- Role: holds two cable pulleys behind the upright of a home gym, one on each side.
- Datum: the centre of the upright's rear face, which is flat, 50 mm wide and has a 2 mm wall.
- Pulley centres: 44 mm behind the face and 60 mm to either side, level with each other.
- Each axle is an M10 bolt held at its inner end only. It points outward, turned 15° toward the rear. From the pulley's centre to the surface it clamps against is 16.5 mm.
- Load: one cable runs over both pulleys and pulls 1,290 N. At each it turns through about a right angle, from forward, square to the axle, to down along the upright, so each pulley is loaded with about 1,820 N.
- Two 3 mm plates will be added above and below to tie the piece together.
- One per machine, 20,000 a year.

Both axles can sit on one folded strip: a flat web on the upright and two wings running back, each leaning 15° inward so that its axle points the right way.

The overhung pulleys set the thickness. From the wing's middle to the pulley is 19 mm, so the moment is 1,820 × 19 = 35 N m. If all of it bends a 50 × 5 mm wing across its 10.5 mm hole, the stress is about 210 MPa. At 4 mm it would be about 320. I take 5 mm in S355, but the tie plates are not reserve. The cable's forward run pulls 45 mm outside the upright's edge, so there the web alone would bend with 1,290 × 45 = 58 N m, or 280 MPa. The downward run, whose pull the axle takes 41 mm behind the web, would twist it with 53 N m, or about 135 MPa in shear. Together that is about 365 MPa, over the steel's 355. Welded to the web and wings, and some 50 mm deep, the two plates take the bending at under 30 MPa; the bracket must not be loaded without them.

The bends have a 10 mm inside radius, twice the thickness. Each wing runs 18 mm past its hole's centre, and the outer corners are rounded to 5 mm. The blank is stamped with its holes, then folded, welded to the upright and painted with it.

The model, in FreeCAD:

```python
"""V bracket. The origin is on the upright's axis, 25 mm in front of its rear face; X points forward and Z up the upright."""

import FreeCAD as App
import Part
from FreeCAD import Vector
from math import cos, radians, sin, tan

SQUARE = (50, 50, 2)
HALF = SQUARE[0] / 2
HEAVY = 5
AXLE_HOLE = 10.5  # close clearance for the M10 axles
FORK_WIDTH = 50
V_X = -64
V_Y = 42
V_SPLAY = 15
V_WING = 18
V_WAY = Vector(cos(radians(V_SPLAY)), sin(radians(V_SPLAY)), 0)
V_BACK = -HALF - HEAVY / 2
V_BEND = 2.5 * HEAVY  # radius of the middle line
V_ENDS = 5

way = Vector(-V_WAY.y, V_WAY.x, 0)  # square to the wing, outward
tip = Vector(V_X, V_Y, 0) - V_WAY * V_WING


def side_line(offset):
    """The wing's tip and its corner with the back, offset outward from the middle line."""
    end = tip + way * offset
    x = V_BACK + offset
    return end, Vector(x, end.y + (x - end.x) * tan(radians(V_SPLAY)), 0)


def edges_at(shape, *points):
    """The edges that have their middle at one of the points."""
    return [e for e in shape.Edges if any(e.CenterOfMass.distanceToPoint(p) < 0.01 for p in points)]


outer_tip, outer_corner = side_line(HEAVY / 2)
inner_tip, inner_corner = side_line(-HEAVY / 2)

# One wing with its half of the back
outline = Part.makePolygon([
    outer_tip,
    outer_corner,
    Vector(V_BACK + HEAVY / 2, 0, 0),
    Vector(V_BACK - HEAVY / 2, 0, 0),
    inner_corner,
    inner_tip,
    outer_tip,
])
half = Part.Face(outline).extrude(Vector(0, 0, FORK_WIDTH))
half = half.translated(Vector(0, 0, -FORK_WIDTH / 2))
half = half.makeFillet(V_BEND + HEAVY / 2, edges_at(half, outer_corner))
half = half.makeFillet(V_BEND - HEAVY / 2, edges_at(half, inner_corner))

# Rounded corners of the wing's end
up = Vector(0, 0, FORK_WIDTH / 2)
half = half.makeFillet(V_ENDS, edges_at(half, tip + up, tip - up))

axle_hole = Part.makeCylinder(
    AXLE_HOLE / 2, 2 * (HEAVY + 1), Vector(V_X, V_Y, 0) - way * (HEAVY + 1), way
)
half = half.cut(axle_hole)

result = half.fuse(half.mirror(Vector(0, 0, 0), Vector(0, 1, 0))).removeSplitter()
Part.show(result)
```
